A therapist stops a powered leg brace by slapping the top of its waist box. This part turns a blow anywhere along it into a press on a switch.

Datum: the wall's outer face, midway between the switches. x runs along the wall, y across it away from the lid, and z outward.

- Two switches stand at x = ±15. Each has a nut 9 mm across flats, a thread up to z = 2.2, a 6 mm nose up to 6.8 and a sprung 4 mm plunger up to 9.5. Pressing 1 mm opens the switch, and at 2.5 mm the plunger bottoms.
- The lid has two fingers at x = ±25.5, 7 mm wide and 3 mm thick. Their undersides are at z = 4, and they reach from the lid's side to y = 4.5.
- Nothing more may pass through the wall.
- The wall, not the switches, must take the blow.
- It must be seen at once.
- Length up to 75 mm.
- 200 a year.

The bar rides loose on the plungers, and the lid's fingers keep it from flying off. It needs pockets from the side and bores from below, so it is sintered in PA12, then smoothed and painted red.

It is 64 x 14 x 9.4 mm and rests 2.1 mm above the wall. A 1.9 mm lip bears up against each finger. The pockets are 5.8 mm high, so the bar can sink the full 2.1 mm and land on the wall.

Hit at one end, it rocks about the far finger. The near switch then moves 2.1 × 40.5 / 57.5 = 1.5 mm, past the 1 mm that opens it.

The plungers bottom at 2.5 mm. A bar that landed only then would let the switches take the blow if it were sintered slightly out of size. So its underside is at z = 2.1, and it lands 0.4 mm before they bottom. Sintered nylon of this size strays by about 0.3 mm.

Bores of 6.6 mm run on the switches' noses and guide it. Recesses 11 mm wide clear the nuts, also when the bar is down. Above the plungers 2 mm of nylon remain.

The part in CadQuery (millimetres):

```python
"""Stop bar. It rides loose on two plungers. Hit at one end, it rocks about the lid's far finger and works the near switch; the box takes the slap."""

import cadquery as cq


def paired(*spots, about=0):
    """Each (half distance, y) as two points, left and right of x = about."""
    return [(about + side * x, y) for x, y in spots for side in (-1, 1)]


LEAD = 0.3  # lead-in chamfer
STOP_BAR, STOP_TRAVEL = (64, 14, 9.4), 2.5
BAR_LOW = STOP_TRAVEL - 0.4  # the bar lands on the wall before the plungers bottom
STOP_SWITCHES = paired((15, 0))
FINGERS, FINGER, FINGER_REACH, FINGER_PLAY, BAR_LIP = paired((25.5, 0)), (7, 3), 4.5, 0.3, 1.9  # two fingers of the lid keep the stop bar from outside
FINGER_LOW = BAR_LOW + BAR_LIP
SWITCH_THREAD = 2.2
SWITCH_NOSE = (6, 6.8)
PLUNGER = (4, 23)
PLUNGER_FLOOR = -16
PLUNGER_LOW = STOP_TRAVEL + PLUNGER_FLOOR

long, wide, high = STOP_BAR
half, recess = FINGER[0] / 2 + FINGER_PLAY, STOP_TRAVEL + SWITCH_THREAD + FINGER_PLAY

bar = (
    cq.Workplane("XY", origin=(0, 0, BAR_LOW))
    .box(long, wide, high, centered=(True, True, False))
    .edges("|Z").fillet(4)
    .faces(">Z").edges().fillet(1.5)
)

nose = SWITCH_NOSE[0] / 2 + FINGER_PLAY
seat = (
    cq.Workplane("XZ")
    .polyline([
        (0, BAR_LOW),
        (11 / 2, BAR_LOW),
        (11 / 2, recess),
        (nose + LEAD, recess),
        (nose, recess + LEAD),
        (nose, PLUNGER_LOW + PLUNGER[1]),
        (0, PLUNGER_LOW + PLUNGER[1]),
    ])
    .close()
    .revolve(360, (0, 0), (0, 1))
)
for x, y in STOP_SWITCHES:  # the switches' plain noses guide it
    bar = bar.cut(seat.translate((x, y, 0)))

pocket = cq.Workplane("XY", origin=(0, -wide, FINGER_LOW)).box(
    2 * half,
    wide + FINGER_REACH + FINGER_PLAY,
    FINGER[1] + STOP_TRAVEL + FINGER_PLAY,
    centered=(True, False, False),
)
for x, _ in FINGERS:  # pockets in the side that faces the lid
    bar = bar.cut(pocket.translate((x, 0, 0)))

result = bar
```
